A ball screw's journal carries two bearing inner rings between loose collars. This part clamps the stack and must stay put for years. Distances are in mm along the journal, from the face of the last collar toward the motor.

- Journal: M15 x 1, threaded up to 12 from the collar.
- Collar: 20.5 outside, 15 bore.
- Axial load: 2,400 N on top of the clamping, reversing, at up to 2,160 rpm.
- A fixed ring with a 28 bore surrounds the first 0.5. Beyond it, screw heads leave 39 across free.
- A coupling starts at 18.
- It is tightened from the motor end before the screw goes into its housing, and must be removable without harming the thread.
- 1,000 a year are needed.

It is a round part with a fine thread square to one face, so it is turned from C45 and blackened. I make it 26 mm across, which leaves 1 mm all round inside the fixed ring, and 8 mm long for eight turns of thread. That uses 8 of the 12 mm of thread.

A hexagon would need more room across its corners. Three radial holes, 3 mm across and 2.5 mm deep, take a pin spanner instead.

Reversing load could work it loose. Two M4 set screws, 120° apart, press brass tips on the journal's thread. The brass takes the thread's shape and doesn't bruise it, so the nut comes off again. The set screws lie between the spanner holes at half length, where the metal around them is thickest. The outer edges are chamfered 0.7 mm.

CAD program (FreeCAD, mm):

```python
"""Lock nut."""

import math

import FreeCAD as App
import Part
from FreeCAD import Vector

EDGE = 0.7  # chamfer of the outer edges
FIXED_BEARING = (15, 32, 9)
LOCK_NUT_D = 26
LOCK_NUT_L = 8
SET_SCREW_ANGLES, SPANNER_ANGLES, SPANNER_D, SPANNER_DEPTH = (30, 150), (90, 210, 330), 3, 2.5
SET_SCREW_D = 4


def drilled(angle, d, depth):
    way = Vector(math.cos(math.radians(angle)), math.sin(math.radians(angle)), 0)
    point = way * (LOCK_NUT_D / 2) + Vector(0, 0, LOCK_NUT_L / 2)
    return Part.makeCylinder(d / 2, depth, point, way * -1)


nut = Part.makeCylinder(LOCK_NUT_D / 2, LOCK_NUT_L)
nut = nut.makeChamfer(EDGE, [e for e in nut.Edges if isinstance(e.Curve, Part.Circle)])
nut = nut.cut(Part.makeCylinder(FIXED_BEARING[0] / 2, LOCK_NUT_L + 2, Vector(0, 0, -1)))  # M15 x 1
for a in SET_SCREW_ANGLES:
    nut = nut.cut(drilled(a, SET_SCREW_D, LOCK_NUT_D / 2))
for a in SPANNER_ANGLES:  # for a DIN 1810 B pin spanner
    nut = nut.cut(drilled(a, SPANNER_D, SPANNER_DEPTH))

result = nut
Part.show(result)
```
